Outlet for the air bursts that clean a dust cartridge from inside.

- Datum: axis of the level supply pipe, measured downward. The pipe is 25 outside and 21 inside, with a hole of 18.2 through its underside.
- The jet must leave straight down, onto the point of a spreading cone 38 below the datum. Air needs a free gap above that point.
- The pipe's own bore must stay nearly clear.
- Supply: a 4 l tank at 8 bar, which gives 32 l of free air per burst. It should leave within a few tenths of a second.
- This part, not the pipe, should be the narrowest passage.
- Fixed for good in the pipe, in clean, dry air.
- 150 a year.

The bore sets how fast the tank empties. At 14 it has 154 mm², under half of the pipe's 346, so it is the narrowest place. Flow starts at 154 x 0.9 x 0.00236 = 0.33 kg/s. The burst weighs about 0.038 kg, so it would last some 0.12 s at that rate, and about 0.3 s as the pressure falls.

The price is a kick of 154 x (1.27 x 0.9 - 0.1) = 160 N, which the weld passes into the pipe.

A length of 20 reaches from 8 to 28 below the pipe's axis. The upper end stands only 2.5 into the pipe's bore. The lower end stands 15.5 out of the pipe, which points the jet downward, and stops 10 above the cone.

Precision tube of 18 x 2 in S235 gives both diameters with 0.2 of play in the hole. It is sawn, and tumbled to clear burrs from the mouth.

The model, in build123d:

```python
"""Pulse nozzle. z = 0 is its lower end, 28 below the pipe's axis, and z points up."""

from build123d import *

T = 2
PULSE_NOZZLE_D = 18
PULSE_NOZZLE_L = 20


def disc(d):
    return Face(Wire.make_circle(d / 2))


def pad(face, height, plane=Plane.XY, spots=((0, 0),), mode=Mode.ADD, both=False):
    """Extrudes a sketch from a plane, once at each spot."""
    extrude([face.moved(plane.location * Pos(*spot)) for spot in spots], amount=height, both=both, mode=mode)


hole = PULSE_NOZZLE_D - 2 * T
across = PULSE_NOZZLE_D
thick = PULSE_NOZZLE_L

with BuildPart() as p:
    pad(disc(across) - disc(hole), thick)

result = p.part
```
